Where a band saw's blade passes through the table, a removable insert closes the hole round it; 1,000 are needed a year. Measured from the blade's middle at the table's top, the hole is 38.3 mm across and 2 mm deep, then a ledge leads to a 30 mm hole 6 mm deep with a flat 12.15 mm to the right, and a 1.2 mm weld bead runs round the outer edge of the ledge. The blade is 16 mm wide and 0.5 mm thick with set teeth facing forwards, and leaves to the front through slits in the table; meat slides over the insert, which must lie flush, stay in line, not blunt a blade that touches it, and lift out for washing.

The insert is white acetal, because a blade that wanders into it cuts plastic and keeps its edge. It is turned from bar, then the slot and flat are milled.

The head is 38 mm across and 2 mm thick, level with the table. Underneath, its rim is bevelled 2 mm wide and 1.5 mm high. Without that, it would sit on the 1.2 mm bead and stand proud, where meat would catch. It rests on the ring of ledge that remains inside the bevel.

A 29.7 mm spigot fills the lower hole with 0.15 mm of room all round. Its flat, 12 mm from the middle, keeps the slot in line with the blade.

The slot is 2 mm wide, which leaves 0.75 mm on each side of the blade's body. It ends 2 mm behind the blade's back and is open at the front, so the blade can slide out.

CAD program (FreeCAD, mm):

```python
"""Table plug."""

import FreeCAD as App
import Part
from FreeCAD import Vector

BLADE_W = 16
TABLE_T = 2
PLUG_D = 38
CARRIER_T = 6
PLUG_FIT = 30
PLUG_FLAT = 12
PLUG_RELIEF = (2, 1.5)  # wide, high: clears the 1.2 mm bead that seals the plug's recess

PLUG_R = PLUG_FIT / 2 - 0.15
PLUG = [(PLUG_R - 0.5, -TABLE_T - CARRIER_T), (PLUG_R, 0.5 - TABLE_T - CARRIER_T), (PLUG_R, -TABLE_T),
        (PLUG_D / 2 - PLUG_RELIEF[0], -TABLE_T), (PLUG_D / 2, PLUG_RELIEF[1] - TABLE_T), (PLUG_D / 2, 0)]
PLUG_SLOT = (2, BLADE_W / 2 + 2)

r = PLUG_SLOT[0] / 2
y = PLUG_SLOT[1] - r
sides = Part.makePolygon([Vector(-r, y, 0), Vector(-r, -PLUG_D, 0), Vector(r, -PLUG_D, 0), Vector(r, y, 0)])
end = Part.Arc(Vector(r, y, 0), Vector(0, y + r, 0), Vector(-r, y, 0)).toShape()
slot = Part.Face(Part.Wire(sides.Edges + [end])).extrude(Vector(0, 0, PLUG[0][1]))

flat = Part.makeBox(PLUG_D - PLUG_FLAT, PLUG_D, CARRIER_T, Vector(PLUG_FLAT, -PLUG_D / 2, PLUG[0][1]))

points = [Vector(x, 0, z) for x, z in [(0, PLUG[0][1]), *PLUG, (0, 0)]]
profile = Part.Face(Part.makePolygon(points + points[:1]))
plug = profile.revolve(Vector(0, 0, 0), Vector(0, 0, 1), 360)
plug = plug.cut(slot)
plug = plug.cut(flat)  # keeps the slot in line

result = plug.removeSplitter()
Part.show(result)
```
